A greased gear turns beside each drive wheel of a machinery skate. This part keeps the grease in and the tread's grit out. Datum: the floor below the middle between two wheels, y along, z up, in mm.

- It closes the gap from a cross plate at y 10 to the end plate at y 186.
- Above, it meets the outer edge of the deck, whose underside is at z 125. Below, a foam gasket presses against it at z 17.
- The wheel, with its gear and a rubber hub seal, is lifted in from below to an axis at y 85.3, z 65. The seal's waist is 98.6 wide with a half-round top and straight sides, and its groove takes 3 mm.
- Between gear teeth and tread there are 10 mm in all.
- One M6 fitting, a grease nipple or a vent, high up and reached from the wheel's side.
- No wheel load. 800 a year.

The seal's groove sets the thickness at 3 mm, and the neighbours are welded steel, so the shield is laser-cut S355 sheet that can be welded tight along its ends and top.

It is 176 long and runs from z 17 to 129, which laps the deck's edge by 4 for the upper seam. The opening has to let a complete wheel come up from below, so it is a slot open at the bottom, not a hole. It is 98 wide with a half-round top about the axle. The seal's waist of 98.6 is thus pressed by 0.3 on each side. Above the slot 15 mm of sheet remains and joins the two legs.

The M6 hole sits at y 22, z 112, in the corner beside the arch. It is tapped straight into the sheet: three turns of thread are enough for a fitting that carries no load.

The model, in CadQuery:

```python
"""Gear shield."""

from math import sqrt
import cadquery as cq

BODY_Y = 196
PLATE_T = 10
BAY_Y = BODY_Y - PLATE_T
INNER_BOTTOM = 17
TIE_T = 20
WHEEL_D = 130
PINION_RISE = 6
AXLE_Z = WHEEL_D / 2
MODULE = 3
GEAR_TEETH = 33
PINION_TEETH = 24
AXLE_Y = sqrt((MODULE * (GEAR_TEETH + PINION_TEETH) / 2) ** 2 - PINION_RISE**2)
SHIELD_T, SHIELD_TOP, SHIELD_SLOT, NIPPLE_AT = 3, 129, 98, (22, 112)


def arch(plane, w, foot):
    """A half round of width w on the origin, whose sides run straight down by foot."""
    return (
        plane.moveTo(-w / 2, -foot)
        .lineTo(-w / 2, 0)
        .threePointArc((0, w / 2), (w / 2, 0))
        .lineTo(w / 2, -foot)
        .close()
    )


def make_gear_shield():
    """Parts the gears from the treads. The gear's hub comes up through its slot with the seal on it, which fills the slot.
    Drawn flat: its x is the brief's y, its y the brief's z, and its thickness lies along z."""
    slot = arch(cq.Workplane("XY", origin=(AXLE_Y, AXLE_Z, 0)), SHIELD_SLOT, AXLE_Z).extrude(SHIELD_T)
    nipple = cq.Workplane("XY").center(*NIPPLE_AT).circle(6 / 2).extrude(SHIELD_T)
    return (
        cq.Workplane("XY", origin=(TIE_T / 2, INNER_BOTTOM, 0))
        .box(BAY_Y - TIE_T / 2, SHIELD_TOP - INNER_BOTTOM, SHIELD_T, centered=False)
        .cut(slot)
        .cut(nipple)
    )


result = make_gear_shield()
```
